A self-driving vehicle has a gap between its body and its base plate. This part closes the gap round the rear and takes knocks from shoes and pallets.

Sizes are in mm from the vehicle's middle and the floor.

- The base plate is 12 thick with its underside at 20. Its edges lie 271 to each side and 496 to the rear, with corners of radius 16.
- M4 threads, 10 deep, sit in the edge at height 26: four at the back, at ±76 and ±198, and one in each side, 136 behind the middle.
- The plate has no side edge less than 123 behind the middle, where the drive wheels stand.
- Between 370 and 480 behind the middle, the plate's sides are cut away for casters, which swivel out to 268 from the centre line.
- The body's lower edge is at 35, with its outer faces at 275 and 500. The body is welded, so this edge may sit up to 3 too low. The part must not touch it or stand out beyond it.
- At 165 and 269 behind the middle, ribs inside the body come down to its lower edge, over the part. Their tongues run on below and are screwed into notches 30 wide in the plate's sides, with screw heads out to 270.25.
- Stay at least 15 above the floor.
- Quantity: 100 a year.

The strip must follow the plate's edge round two corners and survive kicks, so it is one 2 mm blank of S355 steel, laser cut and rolled to the plate's 16 mm corner radius. One piece leaves no joint at the corners, where knocks land.

It starts level with the plate's underside at 20 mm and ends at 34.5 mm. That covers the plate and the gap, and leaves 0.5 mm under the body. The ribs of a body that sits 3 mm low would overlap a strip at that height by 2.5 mm, so its holes are slots, and the fitter sets it 0.5 mm under the body as that sits. The outer face lies at 273 mm, 2 mm inside the body's face. The inner face at 271 mm leaves 3 mm to a swivelling caster.

Beside the casters the strip spans 110 mm with no plate behind it. There 2 x 14.5 mm of S235 steel would yield at about 83 N in the middle (4 x 235 x 9.67 / 110), and a kick could bend it into the caster and jam it. So a second 2 mm strip is welded along its edges to the outside of each leg, from 350 to 480 mm behind the middle, and the welds are ground flush. This brings the face there to 275 mm, level with the body. With both in S355, the 4 mm section takes 500 N (4 x 355 x 38.7 / 110) and gives 0.9 mm. A pallet can strike harder, so the casters must be checked for free swivelling after such a knock.

Each leg stops 123 mm behind the middle, where the plate's edge ends. Six upright slots match the M4 threads. They reach 3 mm further up than round holes would, as a low body needs the strip up to 3 mm lower. At the back they are 4.5 mm wide, with 0.25 mm of play each way. At the sides that is not enough, because a corner radius 1 mm too large shifts a side hole by 0.43 mm. The slots there are 5.5 mm wide, with 0.75 mm of play, and after such a shift a 7.6 mm button head still laps the slot's edge by 0.6 mm. At its lowest the strip is 17 mm above the floor.

The part in CadQuery (millimetres):

```python
"""Rear kick strip."""

import cadquery as cq

CLEAR = {3: 3.4, 4: 4.5, 5: 5.5, 6: 6.6, 8: 9}
WIDTH = 550
LENGTH = 1000
REAR_CORNER = 20
SKIRT_Z = 35
BASE_Z = 20
BASE_INSET = 4
STRIP_T = 2
BAY_Y = 123
STRIP_SCREWS = (-198, -76, 76, 198)
STRIP_END_SCREWS = (-136, 136)
STRIP_SCREW_Z = 26
STRIP_END_SLOT = 5.5  # wider than at the back, for the play of the rolled corners
WELD_PLAY = 3  # how much too low the welded body may sit
DOUBLER_YS = (350, 480)  # where a second strip backs each leg, beside the caster


def block(width, ys):
    """A box as high as the strip, centred across the body, between the limits ys."""
    return cq.Workplane("XY", origin=(0, ys[0], BASE_Z)).box(
        width, ys[1] - ys[0], SKIRT_Z - BASE_Z - 0.5, centered=(True, False, False)
    )


def slots(points, d, reach, plane):
    """Upright slots right through, from the points to that reach above them."""
    return (
        cq.Workplane(plane)
        .pushPoints([(u, v + reach / 2) for u, v in points])
        .slot2D(reach + d, d, 90)
        .extrude(LENGTH, both=True)
    )


def body(inset, radius):
    """The body behind the bay, with its rear corners rounded."""
    return (
        block(WIDTH - 2 * inset, (BAY_Y, LENGTH / 2 - inset))
        .edges("|Z and >Y")
        .fillet(radius - inset)
    )


def make_kick_strip(radius):
    return (
        body(BASE_INSET - STRIP_T, radius)
        .union(block(WIDTH, DOUBLER_YS))  # the second strips, welded on; S355 like the first
        .cut(body(BASE_INSET, radius))
        .cut(slots([(x, STRIP_SCREW_Z) for x in STRIP_SCREWS], CLEAR[4], WELD_PLAY, "XZ"))
        .cut(slots([(STRIP_END_SCREWS[1], STRIP_SCREW_Z)], STRIP_END_SLOT, WELD_PLAY, "YZ"))
    )


result = make_kick_strip(REAR_CORNER)
```
